The lift screw of a robot stands in a pair of angular-contact bearings, 32 mm outside, let into an aluminium foot. Something must hold the outer rings down. All positions are from the screw's axis.

- The outer rings stand 0.2 mm proud of the foot's flat top. Their upper face runs from 26.7 to 32 mm diameter. The inner rings turn, and reach 20.3 mm.
- The screw, 20 mm in diameter, rises through your part and turns at up to 1,500 rpm.
- The foot has four M4 threads at ±16 mm both ways.
- A brake with the same four holes, 56 mm across, sits on top and shares the screws. It needs a flat seat.
- If the carriage is driven down onto an obstacle, the screw pushes up with 1,700 N.

The channel around it is 62 mm wide. One per robot, 100 robots a year.

The part is a clamp plate with a brake on its back, so both faces must be flat and parallel. Sheet gives that as it comes: 5 mm S235, laser-cut and zinc plated.

The plate is 46 mm square, which fits the 62 mm channel. Its bore is 26 mm. That covers the whole face of the outer ring and stays 2.8 mm clear of the turning inner ring.

It rests on the rings, not on the foot. The 0.2 mm gap below it makes sure that the screws' force goes into the bearings.

At 1,700 N each screw takes 425 N, so it must be tightened to more than that. As the plate touches only the rings, the tightening bends it. 0.7 Nm, with thread locker, gives about 1,000 N a screw. The weakest section runs across the bore, where two strips of 10 mm are left: 20 x 5² / 6 = 83 mm³. On each side of it two screws pull 16 mm from the axis, and half the ring pushes back at 9.3 mm. The moment is 2 x 1,000 x 6.7 = 13,400 Nmm, which gives about 160 MPa; S235 yields at 235 MPa. Together the screws hold 4,000 N, so the rings don't lift at 1,700 N, and the screw gains no noticeable end play. The usual 3 Nm for M4 would bend the plate for good, so the 0.7 Nm must stand in the assembly instructions.

Four 4.5 mm holes let the brake's screws pass through into the foot.

The part in CadQuery (millimetres):

```python
"""Retainer. The screw's axis is at x = -8, y = 0, and the foot's flat top at z = 355."""

import cadquery as cq

CLEAR = {2: 2.4, 2.5: 2.9, 3: 3.4, 4: 4.5, 5: 5.5, 6: 6.6, 8: 9}  # ISO 273 medium

COLUMN_Z = 355
SCREW_X = -8
THRUST_D = 32
RETAINER_T = 5
RETAINER_Z = COLUMN_Z + 0.2  # the outer rings stand proud, so that the retainer clamps them
RETAINER_SCREWS = [(SCREW_X + x, y) for x in (-16, 16) for y in (-16, 16)]

result = (
    cq.Workplane("XY", origin=(SCREW_X, 0, RETAINER_Z))
    .rect(46, 46)
    .extrude(RETAINER_T)
    .edges("|Z")
    .fillet(6)
    .faces(">Z")
    .workplane(origin=(SCREW_X, 0, 0))
    .hole(2 * (THRUST_D / 2 - 3))
    .faces(">Z")
    .workplane(origin=(0, 0, 0))
    .pushPoints(RETAINER_SCREWS)
    .hole(CLEAR[4])
)
```
